This part joins an air gripper and a downward-looking sensor to a robot's tool flange. Datum: the flange's axis and the gripper's top face, x forward.

- Flange with the hole pattern of ISO 9409-1-31.5-4-M5, 62 mm across: four M5 threads 10 mm deep on a 31.5 mm circle at 45°, a 20 mm recess, and a 5 mm pin hole at x = 15.75 mm. Two air hoses come down its middle.
- Gripper: 96 × 88 mm, from x = -40 to 56 mm, with M5 threads 12 mm deep at x = ±30, y = ±34 mm. A throttle with a 10 mm knob, already fitted, stands up at x = 48 mm and must stay within reach.
- Sensor: 16 × 26 × 40 mm, with two M4 threads in its side, both 33 mm below the datum face, at y = 21 and 35 mm. It looks down at x = 92, y = 28 mm.
- Worst pull: 500 N downward.
- Keep it light; it counts as payload. 600 a year.

The gripper needs a level face and the sensor an upright one 100 mm ahead. An extruded aluminium angle has both, so the plate is sawn from it, 90 mm wide, then milled and drilled. No joint has to be made square.

The level leg is 150 × 90 × 10 mm. It goes onto the flange first, with four M5 heads sunk 5.4 mm from below so that the gripper lies flat. That leaves 4.6 mm of metal under the heads, which 500 N shears at only about 1 MPa. The gripper's own screws come from above, countersunk, and clear the 62 mm flange.

A 20 mm hole takes a centring bush, whose open middle lets the hoses through, and a 5 mm hole takes the pin. The throttle's hole is 11 mm, so the 10 mm knob passes up through it as the gripper is fitted.

The front leg hangs to 80 mm below the gripper's face, past the sensor's lower end, and shields it from in front.

The part in build123d (millimetres):

```python
"""Gripper plate."""

import math
from build123d import *

CLEAR = {3: 3.4, 4: 4.5, 5: 5.5, 6: 6.6, 10: 11, 12: 13.5}
FLANGE_PCD = 31.5
FLANGE_RECESS = 20
FLANGE_PIN = 5
TOOL_PLATE, TOOL_REAR, TOOL_LEG = (150, 90, 10), -40, 90  # cut from an angle 150 x 100 x 10, whose short leg carries the part sensor
TOOL_FRONT = TOOL_REAR + TOOL_PLATE[0]
GRIPPER_SCREWS = (60, 68)
THROTTLE_X = 48
THROTTLE_HOLE = 11
PART_SENSOR_AT, PART_SENSOR_PITCH = (28, -33), 14  # y and z between its two screws
UP = (Align.CENTER, Align.CENTER, Align.MIN)


def circle_of(pcd, count, start=0.0):
    return [(pcd / 2 * math.cos(a), pcd / 2 * math.sin(a)) for a in (math.radians(start + 360 * k / count) for k in range(count))]


def corners_of(size, x=0.0):
    return [(x + sx * size[0] / 2, sy * size[1] / 2) for sx, sy in ((1, 1), (-1, 1), (-1, -1), (1, -1))]


def on_top(points, z):
    """Places on a face that looks up."""
    return [Pos(x, y, z) for x, y in points]


def beneath(points, z):
    """Places on a face that looks down."""
    return [Pos(x, y, z) * Rot(180, 0, 0) for x, y in points]


HEAD_SINK, COUNTERSINK = 5.4, 11.2
PART_SENSOR_SEAT = Pos(TOOL_FRONT - TOOL_PLATE[2], *PART_SENSOR_AT)
PART_SENSOR_HOLES = [Pos(0, s * PART_SENSOR_PITCH / 2) * Rot(0, 90, 0) for s in (-1, 1)]

long, wide, t = TOOL_PLATE
with BuildPart() as plate:
    with BuildSketch(Plane.XZ):
        Polygon((TOOL_REAR, 0), (TOOL_FRONT - t, 0), (TOOL_FRONT - t, t - TOOL_LEG), (TOOL_FRONT, t - TOOL_LEG), (TOOL_FRONT, t), (TOOL_REAR, t), align=None)
    extrude(amount=wide / 2, both=True)
    for x, d in ((0, FLANGE_RECESS), (FLANGE_PCD / 2, FLANGE_PIN), (THROTTLE_X, THROTTLE_HOLE)):
        with Locations((x, 0)):
            Hole(d / 2)
    with Locations(beneath(circle_of(FLANGE_PCD, 4, 45), 0)):
        CounterBoreHole(CLEAR[5] / 2, 4.5, HEAD_SINK)
    with Locations(on_top(corners_of(GRIPPER_SCREWS), t)):
        CounterSinkHole(CLEAR[5] / 2, COUNTERSINK / 2, counter_sink_angle=90)
    with Locations([PART_SENSOR_SEAT * hole for hole in PART_SENSOR_HOLES]):
        Cylinder(CLEAR[4] / 2, t, align=UP, mode=Mode.SUBTRACT)

result = plate.part
```
